- This plate joins a flange motor to a reducer and lines up their shafts.
- Datum: motor flange face, z = 0, plus toward the reducer. The reducer's rear face lies at z = 23.5.
- Motor: spigot 180 j6, 4 long; four M12 screws on a 215 circle at 45°, with nuts and 24 mm washers on the plate's front face, beside the reducer's 180 mm body. They must come undone without opening the reducer.
- Reducer: pilot 140 j6, 4 long; a hub of 86 diameter reaches back to z = 3.
- On the reducer's 165 circle, four M8 screw heads (13 diameter, 8 high) stand on its face at 45°, 135°, 225° and 315°. Eight free M8 places lie 30° to either side of these heads; their threads begin 44 mm inside the face and are 18 mm deep.
- Two 8 mm dowels stand 7 mm out of that face at 0° and 180°.
- Load: 35 N m, and an overhung motor of about 25 kg on a vibrating engine.
- Yearly need: 200.

Alignment decides this part. A 180 H6 recess takes the motor and a 140 H6 bore the reducer. Both can be turned from the rear in one clamping, so they share an axis. C45 is stiff enough for the overhung motor and is blackened.

The disc is 244 mm across, which leaves 7.7 mm outside the M12 holes. The recess is 10 mm deep although the spigot needs only 4. Eight M8 screws fix the plate to the reducer, and their heads sit in 14 mm counterbores in the recess's floor. They end 1.5 mm short of the spigot, with 10 mm of steel under each head.

At the other four places 14 mm holes clear the heads that hold the reducer shut. Plate and motor can therefore come off while the reducer stays closed. Two blind holes of 8.2 mm clear the dowels; the 140 mm bore does the locating.

The part in build123d (millimetres):

```python
"""Adapter plate."""

import functools
import math
from build123d import *

EDGE = 0.5  # lead-in and edge break
CLEARANCE = {3: 3.4, 4: 4.5, 5: 5.5, 6: 6.6, 8: 9, 12: 13.5}  # ISO 273 medium
DRILL_POINT = 140
DOWEL_PLAY = 0.2
FF_CIRCLE = 215
FF_SPIGOT = 180
FF_SCREW = 12
ADAPTER_D, ADAPTER_T = 244, 23.5
ADAPTER_RECESS = 10
COVER_PILOT = 140
RING_SCREW_CIRCLE, RING_SCREWS, RING_SCREW_AT, RING_SCREW = 165, 12, 15, 8
LONG_SCREW_L, SHORT_SCREW_L, RING_SCREW_SEAT_D = 70, 60, 14
RING_DOWEL_D = 8


def polar(r, angle):
    return r * math.cos(math.radians(angle)), r * math.sin(math.radians(angle))


def circle_of(count, d, first=0):
    return [polar(d / 2, first + 360 * k / count) for k in range(count)]


FF_HOLES = circle_of(4, FF_CIRCLE, 45)
RING_HOLES = circle_of(RING_SCREWS, RING_SCREW_CIRCLE, RING_SCREW_AT)
SHORT_SCREW_HOLES = RING_HOLES[1::3]
LONG_SCREW_HOLES = [p for p in RING_HOLES if p not in SHORT_SCREW_HOLES]
RING_DOWELS = circle_of(2, RING_SCREW_CIRCLE)
LONG_SCREW_SEAT = ADAPTER_T - (LONG_SCREW_L - SHORT_SCREW_L)


def chamfered(corners):
    """For each (diameter, z, chamfer) corner of a closed section, its one or two (radius, z) points."""
    flat = [Vector(c[0] / 2, c[1]) for c in corners]
    beside = lambda k: (flat[k - 1], flat[(k + 1) % len(flat)])
    cut = [[p + (n - p).normalized() * c[2] for n in beside(k)] if len(c) > 2 else [p] for k, (p, c) in enumerate(zip(flat, corners))]
    return [[(p.X, p.Y) for p in points] for points in cut]


def half_section(outside, inside=None):
    """Sketch to revolve about Z."""
    inside = inside or [(0, outside[0][1]), (0, outside[-1][1])]
    with BuildSketch(Plane.XZ) as section:
        Polygon(*[p for points in chamfered(outside + inside[::-1]) for p in points], align=None)
    return section.sketch


def point_length(d):
    return d / 2 / math.tan(math.radians(DRILL_POINT / 2))


@functools.cache
def blind_hole(d, depth):
    """Cutter for a drilled or reamed hole, from z = 0 down."""
    with BuildPart() as hole:
        revolve(half_section([(0, -depth - point_length(d)), (d, -depth), (d, 0)], [(0, 0)]), Axis.Z)
    return hole.part


def from_above(z, points):
    return [Pos(x, y, z) for x, y in points]


def from_below(z, points):
    return [Pos(x, y, z) * Rot(180, 0, 0) for x, y in points]


ADAPTER_PLATE = ([(ADAPTER_D, 0, 1), (ADAPTER_D, ADAPTER_T, 1)],
                 [(FF_SPIGOT, 0, EDGE), (FF_SPIGOT, ADAPTER_RECESS), (COVER_PILOT, ADAPTER_RECESS, EDGE), (COVER_PILOT, ADAPTER_T, EDGE)])
ADAPTER_DOWEL_HOLE = 8

with BuildPart() as plate:
    revolve(half_section(*ADAPTER_PLATE), Axis.Z)
    with Locations(*FF_HOLES):
        Hole(CLEARANCE[FF_SCREW] / 2)
    with Locations(*from_below(0, LONG_SCREW_HOLES)):
        CounterBoreHole(CLEARANCE[RING_SCREW] / 2, RING_SCREW_SEAT_D / 2, LONG_SCREW_SEAT)
    with Locations(*SHORT_SCREW_HOLES):  # clear the heads of the reducer's own screws
        Hole(RING_SCREW_SEAT_D / 2)
    with Locations(*from_above(ADAPTER_T, RING_DOWELS)):
        add(blind_hole(RING_DOWEL_D + DOWEL_PLAY, ADAPTER_DOWEL_HOLE), mode=Mode.SUBTRACT)

result = plate.part
```
